Where the capacitors pass from the electronics into the cooling duct, air must not leak round them. Please design the seal.

Everything is measured from the middle of the capacitor bank. Eight cans, 76.9 mm in diameter, stand at 42 and 126 mm to either side and 42 mm above and below. They pass through a flat plastic plate, 382 × 192 mm, and leave gaps of up to 1.6 mm in its holes. The plate lies 1.5 mm in front of a steel deck, whose opening is 376 × 178 mm. The slit between plate and deck, above and below, also has to be closed. Behind the plate, two steel legs leave 347 mm clear between them. They are 164 mm high, and over that height their feet, bent outward, fill the slit at the sides.

During assembly the cans are pushed through the seal, and each then moves up to 2.5 mm either way along its axis. The seal must not hold them back or fall off meanwhile.

Only the fans' slight suction acts on it, in air up to 50 °C. Yearly need: 2,000.

Two leaks have to be closed, round the cans and along the deck, and one sheet of soft foam can do both. It is 2 mm thick and self-adhesive, so it stays on the back of the plate while the cans are pushed through. A steel-rule die cuts outline and holes together.

The eight holes are 75.5 mm, 1.4 mm smaller than the cans. Each can thus turns up a foam edge 0.7 mm wide all round, which covers the gap in the plate. Such a narrow edge bends with the can and lets it slide. The foam's sticky side lies bare in the plate's holes and would cling to the cans, so it is dusted with talc there before they are pushed in.

The sheet is 192 mm high and overlaps the deck's opening by 7 mm above and below. There the 1.5 mm slit squeezes the foam by a quarter, enough to seal against slight suction.

Its width of 340 mm between the steel legs leaves 3.5 mm to each. Between neighbouring holes 8.5 mm of foam remains, so the sheet holds together when it is peeled and stuck on.

Above and below the legs the sheet is as wide as the plate, 382 mm. A plain sheet 340 mm wide would leave the four corners open. The deck's opening reaches 18 mm beyond that width on each side, and the legs' feet stop 7 mm short of the opening's upper and lower edges, so air would pass through the slit there. At 382 mm the foam overlaps the opening by 3 mm on each side. A notch 21 mm deep and 162 mm high on each side makes room for the feet. That is 2 mm less than their height, so each end of a foot pinches a 1 mm edge of the soft foam against the plate and leaves no gap there.

The model, in build123d:

```python
"""Capacitor gasket."""

from build123d import *

def grid(xs, ys):
    return [(x, y) for y in ys for x in xs]


def row(count, pitch, middle=0):
    return [middle + (k - (count - 1) / 2) * pitch for k in range(count)]


def around(centres, offsets):
    return [(x + u, y + v) for x, y in centres for u, v in offsets]


CAN_GRIP = 75.5
BANK_Z, CAN_PITCH = 142, 84
CAN_X, CAN_Z = row(4, CAN_PITCH), row(2, CAN_PITCH, BANK_Z)
CANS = grid(CAN_X, CAN_Z)
GASKET = (382, 192, 2)
FOOT_NOTCH = (21, 162)  # deep and high; the legs' feet fill the slit here and pinch 1 mm of foam at each end


def holes(points, d):
    """In a sketch: like holes."""
    with Locations(*points):
        Circle(d / 2, mode=Mode.SUBTRACT)


def on_bank(points):
    return around([(0, -BANK_Z)], points)


with BuildPart() as gasket:
    with BuildSketch():
        RectangleRounded(*GASKET[:2], 5)
        with Locations(*grid(row(2, GASKET[0]), [0])):
            RectangleRounded(2 * FOOT_NOTCH[0], FOOT_NOTCH[1], 3, mode=Mode.SUBTRACT)
        holes(on_bank(CANS), CAN_GRIP)
    extrude(amount=GASKET[2])

result = gasket.part
```
